Wanted: the upright for a four-legged stand that takes boards at the conveyor's end, 240 a year. Heights are above the floor.

The leg stands on a foot plate whose top is at 100 mm and carries a 16 mm top board whose underside is at 990 mm. An M8 screw enters each end along the axis, 14 mm deep at the top and 15 mm at the foot.

Horizontal rails of 30 mm square slotted profile meet the leg on two neighbouring sides, centred at 115, 556 and 975 mm. Cast corner brackets hold them, each with one M6 screw into the leg. The customer wants to shift the middle shelf later.

The top carries 300 N, which may all stand over one corner. The stand is pushed about in a clean electronics hall and should match its black rails.

A shelf that can be moved asks for slots all the way up, on at least two sides. I use the rails' own 30 mm square slotted profile, in aluminium anodised black, so brackets and nuts fit both and the faces meet flush.

The length is what lies between foot plate and top board, 990 - 100 = 890 mm, sawn square because the board rests on the end.

The profile's core is 6.8 mm across, so both ends are simply tapped M8, 22 mm deep, which leaves room beyond the 14 and 15 mm that the screws use.

With the whole 300 N on one leg, the roughly 400 mm2 of metal sees less than 1 MPa. Pushing the stand about loads the corners more, and there the brackets do the work. With all four sides alike, every leg fits every corner.

The part in FreeCAD (millimetres):

```python
"""Rack leg. It lies along x; the origin is at its middle, which stands 545 mm above the floor."""

import FreeCAD as App
import Part
from FreeCAD import Vector

CELL = 30
SLOT = 8.2
SLOT_LIP = 2.1
CORE = 6.8
PROFILE_CORNER = 2
RACK_FOOT = 100
RACK_TOP = 990
SIDES = (-1, 1)


def profile(length):
    """Slotted profile along x, one cell wide and one high."""
    half, wide, floor = CELL / 2, 0.275 * CELL, 0.2 * CELL
    side = [(SLOT / 2, half), (SLOT / 2, half - SLOT_LIP), (wide, half - SLOT_LIP), (wide, wide + 1.55), (floor - 1.55, floor)]
    bar = Part.makeBox(length, CELL, CELL, Vector(-length / 2, -half, -half))
    bar = bar.makeFillet(PROFILE_CORNER, [e for e in bar.Edges if e.BoundBox.XLength > length / 2])

    outline = [(-y, z) for y, z in side] + side[::-1]
    points = [Vector(-length / 2, y, z) for y, z in outline]
    slot = Part.Face(Part.makePolygon(points + points[:1])).extrude(Vector(length, 0, 0))
    slots = [slot.rotated(Vector(0, 0, 0), Vector(1, 0, 0), turn) for turn in (0, 90, 180, 270)]
    core = Part.makeCylinder(CORE / 2, length, Vector(-length / 2, 0, 0), Vector(1, 0, 0))
    return bar.cut(slots + [core])


def core_threads(length, ends):
    return [Part.makeCylinder(4, 22, Vector(s * length / 2, 0, 0), Vector(-s, 0, 0)) for s in ends]


def make_rack_leg():
    length = RACK_TOP - RACK_FOOT
    return profile(length).cut(core_threads(length, SIDES))


result = make_rack_leg()
Part.show(result)
```
